A driverless truck needs a level plate low round its nose to carry a 3 mm steel band and, on that, a 20 mm deep rubber contact edge. Origin: truck centreline, x across, y negative toward the nose.
1. The body's outline is a bow of radius 1,100 with its nose at y -395, and corners of radius 40 at x ±420. The rubber's face must stand 40 mm outside it.
2. The plate hangs under two 10 mm webs at x ±252, which take M6 screws at y -125, -180 and -235.
3. The drive unit sweeps a radius of up to 129 mm about (0, -245). A 3 mm guard wall stands round it from radius 142. Castors sweep 61 mm about (±345, -170). With the forks lowered, the lift's cranks reach forward to y -90 behind the plate, at x ±157 to ±220.
4. The plate must come off forward with all wheels in place.
5. The contact edge's lead, with a 20 mm grommet, passes at (-277, -245).
6. Worst knock: 2,550 kg at 0.3 m/s, on the nose.

Forward removal decides the shape. The wheel opening, 142 mm in radius, and both castor openings, 64 mm in radius, run out through the back edge, so the plate slides away between the wheels. What remains is a comb with a curved front, 17 mm outside the body. Band and rubber make up the other 23 mm.

The weak place is the nose, where only 25 mm of plate is left ahead of the wheel opening. The knock holds 2,550 x 0.3² / 2 = 115 J. If the rubber gives 15 mm, the force averages about 7.7 kN; if it rises evenly, it peaks at twice that, 15.3 kN. A built-in beam 284 mm long and 25 x 15 mm in section then sees about 350 MPa, far above the 235 MPa yield of S235. The welded band, 34 mm high, brings this down to about 238 MPa, still just over the yield. So the plate must be cut from S355, which yields at 355 MPa. A bump test must confirm the 15 mm, and that the screws keep the beam's ends from turning.

It is laser-cut flat, with no forming. Six 6.6 mm holes match the webs, and one 20 mm hole takes the grommet.

The part in CadQuery (millimetres):

```python
"""Bumper plate."""

import math
import cadquery as cq


def sin(a):
    return math.sin(math.radians(a))


def cos(a):
    return math.cos(math.radians(a))


SIDES = (1, -1)  # the truck's left, then its right
CLEAR = {3: 3.4, 4: 4.5, 5: 5.5, 6: 6.6, 8: 9, 10: 11}  # clearance holes by thread
HALF_W = 420
NOSE_Y = -395
BOW_R, BOW_ANGLE, CORNER_R = 1100, 20, 40
BOW_FLAT = (HALF_W - CORNER_R - (BOW_R - CORNER_R) * sin(BOW_ANGLE)) / cos(BOW_ANGLE)
CORNER_Y = NOSE_Y + BOW_R - (BOW_R - CORNER_R) * cos(BOW_ANGLE) + BOW_FLAT * sin(BOW_ANGLE)
BUMPER_T = 15
BUMPER_OUT = 17
BUMPER_BACK = -94
PLUG_HOLE = 20
WEB_X = 247
WEB_T = 10
EDGE_LEAD_X = WEB_X + WEB_T + 20
BUMPER_SCREWS = [(s * (WEB_X + WEB_T / 2), y) for s in SIDES for y in (-125, -180, -235)]
CASTOR_AT = (345, -170)
CASTOR_ROOM = 64
STEER_Y, SWING_R = -245, 142


def plan(out, back):
    """The body's outline, moved outward by out and closed at y = back."""
    bow = ((BOW_R + out) * sin(BOW_ANGLE), NOSE_Y + BOW_R - (BOW_R + out) * cos(BOW_ANGLE))
    turn = (HALF_W - CORNER_R + (CORNER_R + out) * sin(BOW_ANGLE), CORNER_Y - (CORNER_R + out) * cos(BOW_ANGLE))
    return (
        cq.Workplane("XY")
        .moveTo(-bow[0], bow[1])
        .threePointArc((0, NOSE_Y - out), bow)
        .lineTo(*turn)
        .tangentArcPoint((HALF_W + out, CORNER_Y), relative=False)
        .lineTo(HALF_W + out, back)
        .lineTo(-HALF_W - out, back)
        .lineTo(-HALF_W - out, CORNER_Y)
        .tangentArcPoint((-turn[0], turn[1]), relative=False)
        .close()
    )


def notch(x, y, radius):
    """A round-ended cutter about (x, y), open to the back."""
    return (
        cq.Workplane("XY")
        .moveTo(x - radius, 0)
        .lineTo(x - radius, y)
        .threePointArc((x, y - radius), (x + radius, y))
        .lineTo(x + radius, 0)
        .close()
        .extrude(BUMPER_T)
    )


part = plan(BUMPER_OUT, BUMPER_BACK).extrude(BUMPER_T)
part = part.cut(notch(0, STEER_Y, SWING_R))
for s in SIDES:  # open to the back: bumper and guard slide off forward, and bare the drive wheel
    part = part.cut(notch(s * CASTOR_AT[0], CASTOR_AT[1], CASTOR_ROOM))

part = (
    part.faces(">Z")
    .workplane(origin=(0, 0, BUMPER_T))
    .pushPoints(BUMPER_SCREWS)
    .hole(CLEAR[6])
    .faces(">Z")
    .workplane(origin=(0, 0, BUMPER_T))
    .pushPoints([(-EDGE_LEAD_X, STEER_Y)])
    .hole(PLUG_HOLE)  # the contact edge's lead
)

result = part
```
